- A dark air intake, for looks only, along the front edge of a toy aircraft's left wing. No air passes.
- Origin: craft centre; x aft, y to the right, z up; mm.
- Wing's front wall: a hollow arc of radius 50.8 about (-51.5, -56.3), 1 thick, standing from z 0.9 to about 7 and higher at the tip fin near y -49. It leans 1.1° away from the intake toward the top.
- Notch in that wall: 4.2 wide, centred on y -41, open below, roof at z 2.7.
- The rotor ahead sweeps a radius of 35 about (-50.2, -50.2).
- The intake should run from about y -30 to the wing tip.
- 100,000 a year, unpainted; it must survive knocks.

Since it only has to look right, the intake is a hollow ABS shell, moulded in black and cemented to the wing. Walls are about 1 mm between the ends and the underside is open, so a plain two-part mould makes it. The hollow runs on into the tip, to y -52.8. If it stopped at y -49.2, the last 6.7 mm would be solid ABS, up to about 3.5 mm thick, which would leave sink marks on the visible front. As it is, the solid end is no more than about 2 mm thick, as at the inner end. The front slants back toward the tip, so the hollow's last two sections sit 0.4 mm nearer the body than the front's own; level with them, they would thin the wall there to about 0.7 mm.

The back follows the wing's 50.8 mm arc, 0.05 mm short of it at the foot for cement. It leans 0.7° the other way from the wing's wall, because it has to leave its own mould; the joint opens slightly toward the top.

A tongue 4 mm wide enters the 4.2 mm notch and reaches through the 1 mm wall. It sets the position along the wing while the cement dries, and resists a sideways knock.

The lip is high near the body and falls toward the tip, which gives the slanted mouth. Two 0.7 mm ribs stand at its inner end. The front stays behind x -9.5, more than 5 mm from the rotor's sweep.

The model, in CadQuery:

```python
"""Left intake."""

import math
import cadquery as cq

DRAFT = 0.7
GAP = 0.05                                  # cement line
DECK = 0.9
WALL = 1
LEADING = (-51.5, 56.3, 50.8)
TONGUE_Y, TONGUE_W, TONGUE_TOP = 41, 4, 2.6     # the intake's tongue in the wing's wall
INTAKE_RIBS = [(31.4, 5.2), (33.2, 4.3)]    # y and top
INTAKE = [(29.6, -9, 6.4, -8.4, 7), (36.8, -9.3, 3.1, -5, 7), (45.6, -7.8, 2.8, -2.1, 7.1), (49.2, -7.3, 2.7, -1.5, 8.7),
          (53.2, -3.7, 2.3, -1.3, 7.2), (55.9, -1.5, 1.7, -1.2, 2.4)]     # y, lip's x and z, top's x and z


def slab(profile, half, y):
    """A side view (x, z), drawn out to both sides."""
    return cq.Workplane("XZ", origin=(0, y, 0)).polyline(profile).close().extrude(half, both=True)


def scallop(which, side, inset=0):
    """The room round a rotor that the wing's edge follows; it narrows upward by the draft."""
    x, y, r = which
    flare = 11 * math.tan(math.radians(DRAFT))
    return (
        cq.Workplane("XZ", origin=(x, side * y, DECK - 11))
        .polyline([(0, 0), (-(r + inset + flare), 0), (-(r + inset - flare), 22), (0, 22)])
        .close()
        .revolve(360, (0, 0, 0), (0, 1, 0))
    )


def intake_body(side, inset=0):
    # The front slants back toward the tip, so the hollow's last two sections lie nearer the body, to keep the wall's thickness
    rows = INTAKE if not inset else [[(a + b) / 2 for a, b in zip(*INTAKE[:2])], *INTAKE[1:-3],
                                     *[(y - 0.4 * inset, *rest) for y, *rest in INTAKE[-3:-1]]]
    foot, drop = DECK - inset, 1.3 * inset
    sections = []
    for y, lip_x, lip_z, top_x, top_z in rows:
        points = [(lip_x - 0.1 + inset, foot), (3, foot), (3, top_z - drop), (top_x, top_z - drop), (lip_x + inset, lip_z - 0.5 * inset)]
        sections.append(cq.Wire.makePolygon([cq.Vector(x, side * y, z) for x, z in points], close=True))
    body = cq.Workplane(obj=cq.Solid.makeLoft(sections, True))
    return body.intersect(scallop(LEADING, side, -GAP - inset))


def make_intake(side):
    intake = intake_body(side).cut(intake_body(side, WALL))
    for y, top in INTAKE_RIBS:
        intake = intake.union(slab([(-9.5, DECK), (-8.8, DECK), (-8.8, top), (-9.3, top - 0.3)], 0.35, side * y))
    tongue = (
        cq.Workplane("XY")
        .box(6.8, TONGUE_W, TONGUE_TOP - DECK, centered=(False, True, False))
        .translate((-8, side * TONGUE_Y, DECK))
        .intersect(scallop(LEADING, side, 1.4))
        .cut(scallop(LEADING, side, -0.5))
    )
    return intake.union(tongue)


result = make_intake(-1)
```
